- Supports the lower run of a cable chain beside a linear axis.
- Datum: the axis base's right side face, its underside, and the front of the chain's fixed end.
- The base offers M4 threads in that face, 4.5 mm above its underside, at 35, 185 and 320 mm. The base ends at 355 mm; behind it a bearing housing, 0.5 mm further in, must not be touched.
- The chain is 50 mm wide, its middle 40 mm out from the face, its underside 16 mm above the datum. Its fixed end takes two M4 screws from below, 28 mm apart, at 12 mm.
- At the end of travel the chain lies flat as far as 395 mm, then curls up. It must not wander off sideways.
- Load: chain and cables, 20 N; now and then a hand, 50 N.
- Below the base there is free room beside its narrower bed.
- 100 a year.

A long, light shelf with one fixed edge is a job for folded sheet. I use 1.52 mm steel, laser-cut and bent twice: a web against the base, a floor under the chain, and an upturned outer lip.

The tray is 405 mm long. It starts 5 mm ahead of the chain and ends at 400, so the chain still lies on it when the bend begins at 395. The web stays flat against the base, so it passes the housing with the 0.5 mm to spare.

The floor's top is at 16 mm. The lip rises 12.5 mm above it and stands 6.5 mm from the chain, which keeps the chain on the tray and stiffens the free edge. A 50 N hand at the lip, spread over 100 mm, gives 50 x 71.5 / 38.5 = 93 MPa.

The web reaches 4 mm below the base, so the screw holes are centred 8.5 mm from its edge. Cut edges are broken before folding and powder coating.

CAD program (CadQuery, mm):

```python
"""Y chain tray, drawn where it stands in the machine: x to the right, y to the back along the axis, z up.

The brief's datum lies at x = 223 (the base's side face), y = 345 (front of the chain's fixed end) and z = 1010 (the base's underside).
"""

import cadquery as cq

BOTH = (-1, 1)
T1_5 = 1.52
CLEAR = {4: 4.5}  # ISO 273 medium
SHEET_BREAK = 0.3
Y_X, Y_Z = 180, 1010  # centre line and underside of the Y axis
Y_WIDTH = 86
CHAIN_END = 27
CHAIN_HOLE = 15
CHAIN_WIDTH, CHAIN_MIDDLE, CHAIN_FIXED, CHAIN_Z = 50, 263, 345, 1026
Y_TRAY = (CHAIN_FIXED - 5, 745)

x0, x1, z = Y_X + Y_WIDTH / 2 + T1_5, CHAIN_MIDDLE + CHAIN_WIDTH / 2 + 8, CHAIN_Z - T1_5

# Folded sheet: inside radii are the sheet's thickness
tray = (
    cq.Workplane("XZ", origin=(0, Y_TRAY[0], 0))
    .moveTo(x0, Y_Z - 4)
    .lineTo(x0, z - T1_5)
    .tangentArcPoint((T1_5, T1_5))
    .lineTo(x1 - 2 * T1_5, z)
    .tangentArcPoint((2 * T1_5, 2 * T1_5))
    .lineTo(x1, z + 14)
    .lineTo(x1 - T1_5, z + 14)
    .lineTo(x1 - T1_5, z + 2 * T1_5)
    .tangentArcPoint((-T1_5, -T1_5))
    .lineTo(x0 + T1_5, z + T1_5)
    .tangentArcPoint((-2 * T1_5, -2 * T1_5))
    .lineTo(x0 - T1_5, Y_Z - 4)
    .close()
    .extrude(-(Y_TRAY[1] - Y_TRAY[0]))
)

# Chamfers the edges where the faces of the sheet meet its narrow cut faces
tray = (
    tray.faces("<Y or >Y or <Z or >Z")
    .edges()
    .filter(lambda e: e.Length() > T1_5 + 0.1)
    .chamfer(SHEET_BREAK)
)

# Screws into the side of the Y axis
axis_holes = (
    cq.Workplane("YZ", origin=(x0, 0, 0))
    .pushPoints([(y, Y_Z + 4.5) for y in (380, 530, 665)])
    .circle(CLEAR[4] / 2)
    .extrude(-T1_5)
)

# Screws into the chain's fixed end
chain_holes = (
    cq.Workplane("XY", origin=(0, 0, z))
    .pushPoints([(CHAIN_MIDDLE + s * (CHAIN_WIDTH / 2 - 11), CHAIN_FIXED + CHAIN_END - CHAIN_HOLE) for s in BOTH])
    .circle(CLEAR[4] / 2)
    .extrude(T1_5)
)

result = tray.cut(axis_holes).cut(chain_holes)
```
